Housing wanted for a 6205 ball bearing, 52 mm outside and 15 mm wide, at each end of a robot's two lift shafts. That makes 8,000 a year.

The shaft's axis is 80 mm above a milled steel bed. The bed has two M8 threads 86 mm apart and two 6 mm dowels 36 mm apart, all on one line square to the shaft, with the axis midway. The dowels stand 12 mm out of the bed. Along the shaft, the bearing starts 10 mm inward of that line and ends 5 mm beyond it. The shaft pushes outward on the bearing, and the housing has to stop it, as nothing else holds the shaft endways.

Load is about 3.6 kN, mostly downward, while the shaft swings slowly. The robot is over its mass target, so keep the housing light.

Mass and a load of only 3.6 kN point to aluminium; I use 6061-T6. The outline is laser-cut from 20 mm plate, which leaves only the working faces to machine.

The bearing seat is bored to 51.98 mm, a light press, 15 mm deep from the inner side. The last 5 mm is a lip with a 46 mm hole, and it stops the outer ring. With one block at each end, the two lips hold the shaft. There is 8 mm of metal round the seat at the 34 mm outer radius.

Below it a 54 mm wide column stands on a foot 104 mm wide and 12 mm thick, which leaves the M8 screws open from above. The foot is milled to 80 mm from the bore's axis, so all four shaft ends sit at one height. Two dowel holes of 6.05 mm, 14 mm deep, set the position; the screws only clamp.

The model, in CadQuery:

```python
"""Bearing block, drawn lying on its outer face: z runs inward along the shaft, the bore's axis is x = y = 0 and the bed is at y = -80.

HEM_Z, BED_Z and SHAFT_Z are heights above the ground the robot drives on; only their difference counts here.
"""

import math

import cadquery as cq

HEM_Z = 30
SIDES = (1, -1)
CLEAR = {3: 3.4, 4: 4.5, 5: 5.5, 6: 6.6, 8: 9, 10: 11}

BED_T = 8
BED_Z = HEM_Z + BED_T
SHAFT_Z = 118
BEARING_D = 52
BEARING_W = 15
BEARING_SEAT = BEARING_D - 0.02  # N7
BLOCK_T = 20
BLOCK_R = 34
BLOCK_FOOT = (104, 12)
BLOCK_SCREW = 43
BLOCK_DOWEL = 18
DOWEL_HOLE = 6.05
DOWEL_DEEP = 14

drop = SHAFT_Z - BED_Z
foot_x = BLOCK_FOOT[0] / 2
foot_y = BLOCK_FOOT[1] - drop
web_x = BLOCK_R - 7
web_y = -math.sqrt(BLOCK_R**2 - web_x**2)

part = (
    cq.Workplane("XY")
    .moveTo(-foot_x, -drop)
    .lineTo(foot_x, -drop)
    .lineTo(foot_x, foot_y)
    .lineTo(web_x, foot_y)
    .lineTo(web_x, web_y)
    .threePointArc((0, BLOCK_R), (-web_x, web_y))
    .lineTo(-web_x, foot_y)
    .lineTo(-foot_x, foot_y)
    .close()
    .extrude(BLOCK_T)
    .edges("|Z")
    .filter(lambda e: abs(e.Center().x) < BLOCK_R)
    .fillet(8.5)
)

# bearing seat and shaft bore
part = (
    part.copyWorkplane(cq.Workplane("XY", origin=(0, 0, BLOCK_T)))
    .cboreHole(BEARING_D - 6, BEARING_SEAT, BEARING_W)
    .faces(">Z")
    .edges("%CIRCLE")
    .filter(lambda e: e.IsClosed())
    .chamfer(0.5)
)

# screw and dowel holes, from the bed
bed = cq.Workplane("XZ", origin=(0, -drop, 0))
part = (
    part.copyWorkplane(bed)
    .pushPoints([(s * BLOCK_SCREW, BLOCK_T / 2) for s in SIDES])
    .hole(CLEAR[8], BLOCK_FOOT[1])
    .copyWorkplane(bed)
    .pushPoints([(s * BLOCK_DOWEL, BLOCK_T / 2) for s in SIDES])
    .hole(DOWEL_HOLE, DOWEL_DEEP)
)

result = part
```
